- Job: at the rear of a stepper motor's stator, guide the end turns of eight coils, hold their sixteen wire ends, and carry the circuit board that links them.
- Heights from the end of the iron, radii from the axis, mm.
- Poles: eight, 10 wide, shoe backs at 29.7; slot liners stand 2.5 high beside them.
- Coils: end turns from 30.0 to 35.8 radius, up to 9.0 high; the first wire starts 5.8 from the pole's middle.
- Terminals: 0.64 square pins, 9.5 long, two a pole, at 28.65 along the pole and 8.2 to either side.
- Board: ring of 27.7 to 37.7 radius, 1.6 thick, its underside at 11.5. Three notches in its outer edge, 2.1 wide, at 90, 135 and 270 degrees; their round inner ends are centred at 37 radius. It must go on one way only.
- Housing: hub at 27 radius, wall at 38.7, floor at 15.5.
- Soldering heat at the pins; 140 V.
- Quantity: 5,000 a year.

Sixteen pins have to meet sixteen holes at once, so the board needs leading before the pins reach it. Three pegs, 2.2 mm thick at the foot and 1.9 mm where they enter the board's notches, stand 14.9 mm high, while the pins end at 14.0 mm. The pegs sit at 90, 135 and 270 degrees, an uneven pattern that admits the board one way only.

The board rests on the rim and on the cheeks, both 11.5 mm high. The pins stand in posts 2.6 mm square and 8.5 mm high, which leaves 3 mm of bare pin below the board for wrapping and soldering the wire. Their holes are 0.82 mm round and 4 mm deep, so only the corners of the square pin bite and the post doesn't split.

The cheeks are 10 mm wide. That leaves 1.9 mm beside each post, where the coil's first wire leaves under the later layers. Saddles 4.2 mm high carry the turns. PA6-GF30 V0 is stiff and flame-retardant, and everything draws along the axis from a plain two-part mould.

The part in build123d (millimetres):

```python
"""Terminal insulator. Lies on the rear of the stack at z = 0, with two terminal posts a pole; the link board rests on its rim and cheeks."""

from build123d import *

LONG_DRAFT = 1
POCKET_DRAFT = 3
ROOT_R = 0.6  # round the floor of each saddle's pocket, and on the pegs' tips
POLES = 8
POLE_W = 10
SHOE_BACK = 29.7
LINER_T = 0.25
LINER_OUT = 2.5  # creepage for 250 V at each end
LINER_STOP = LINER_OUT + 0.2
CAP_PLAY = 0.15
SADDLE_H, SADDLE_T, SADDLE_R, SADDLE_END = 4.2, 1.2, 0.8, 37.9
CHEEK_T = 1.5
CHEEK_W = 19
CHEEK_FACE = SHOE_BACK + LINER_T
RIM_R, RIM_T = 38.3, 1.15
GATE_FLAT = 37.4  # the rim runs straight over the pole at +X, which leaves 1.3 to the bell for the gate's vestige
SADDLE_ENDS = [GATE_FLAT - 0.2, *[SADDLE_END] * (POLES - 1)]  # each lies inside the rim
FINE_DRAFT = 0.5
POST, POST_H = 2.6, 8.5
TERMINAL_HOLE_D, TERMINAL_DEPTH = 0.82, 4
TERMINALS = [(CHEEK_FACE - POST / 2, side * (CHEEK_W - POST) / 2) for side in (1, -1)]  # a coil's start and finish
PEG_D, PEG_R, PEG_H = 2.2, 37, 14.9  # they enter the board before the terminals do
PEG_ANGLES = (90, 135, 270)  # uneven, so that it fits one way only
BOARD_H = 11.5


def drafted(sketch, start, end, angle, radius=0):
    """A prism on the sketch that narrows by the draft angle from z = start to z = end, where its edge may be rounded."""
    base = Plane((0, 0, start), z_dir=(0, 0, end - start))
    with BuildPart() as prisms:
        for face in sketch.faces():
            with BuildPart() as prism:
                extrude(Pos(Z=start) * face, amount=abs(end - start), dir=base.z_dir)
                draft(prism.faces().filter_by(Plane.XY, reverse=True), base, angle)
                if radius:
                    fillet(prism.faces().sort_by(Axis(base.origin, base.z_dir))[-1].edges(), radius)
    return prisms.part


def circles(places, d):
    with BuildSketch() as plan:
        with Locations(*places):
            Circle(d / 2)
    return plan.sketch


def pole_strip(inner, outer, width):
    """A rectangle on the pole at +X."""
    with BuildSketch() as plan:
        with Locations(((inner + outer) / 2, 0)):
            Rectangle(outer - inner, width)
    return plan.sketch


def pole_cap(cheek_w, cheek_h, end):
    """Stands on a pole's end between two liners: a hollow saddle under the end turns, and a cheek that keeps them off the hub."""
    back, width = CHEEK_FACE - CHEEK_T, POLE_W - 2 * CAP_PLAY
    with BuildSketch() as foot:
        add(pole_strip(back, SHOE_BACK - CAP_PLAY, CHEEK_W))
        add(pole_strip(back, end, width))
    with BuildPart() as cap:
        add(drafted(foot.sketch, LINER_STOP, 0, LONG_DRAFT))
        add(drafted(pole_strip(CHEEK_FACE - SADDLE_T, end, width), LINER_STOP, SADDLE_H, LONG_DRAFT, SADDLE_R))
        add(drafted(pole_strip(back, CHEEK_FACE, cheek_w), LINER_STOP, cheek_h, LONG_DRAFT))
        add(drafted(pole_strip(back + SADDLE_T, end - SADDLE_T, width - 2 * SADDLE_T), 0, LINER_STOP, POCKET_DRAFT, ROOT_R), mode=Mode.SUBTRACT)
    return cap.part


def rim_plan(inset=0.0):
    """A circle with a flat for the gate."""
    with BuildSketch() as plan:
        Circle(RIM_R - inset)
        split(bisect_by=Plane.YZ.offset(GATE_FLAT - inset), keep=Keep.BOTTOM)
    return plan.sketch


def insulator_rim(height):
    """Joins the eight caps over the ends of the liners."""
    with BuildPart() as rim:
        add(drafted(rim_plan(), LINER_STOP, height, LONG_DRAFT))
        add(drafted(rim_plan(RIM_T), LINER_STOP, height, -FINE_DRAFT), mode=Mode.SUBTRACT)
    return rim.part


with BuildSketch() as plan:
    with Locations(*TERMINALS):
        Rectangle(POST, POST)
with BuildPart() as posts:
    add(drafted(plan.sketch, LINER_STOP, POST_H, FINE_DRAFT))
    with Locations(*[(x, y, POST_H) for x, y in TERMINALS]):
        Hole(TERMINAL_HOLE_D / 2, TERMINAL_DEPTH)
peg = drafted(circles([(PEG_R, 0)], PEG_D), LINER_STOP, PEG_H, LONG_DRAFT, ROOT_R)
with BuildPart() as insulator:
    add(insulator_rim(BOARD_H))
    for pole, end in zip(PolarLocations(0, POLES), SADDLE_ENDS):
        add(pole * pole_cap(POLE_W, BOARD_H, end))
    with PolarLocations(0, POLES):
        add(posts.part)
    with Locations(*[Rot(Z=angle) for angle in PEG_ANGLES]):
        add(peg)

result = insulator.part
```
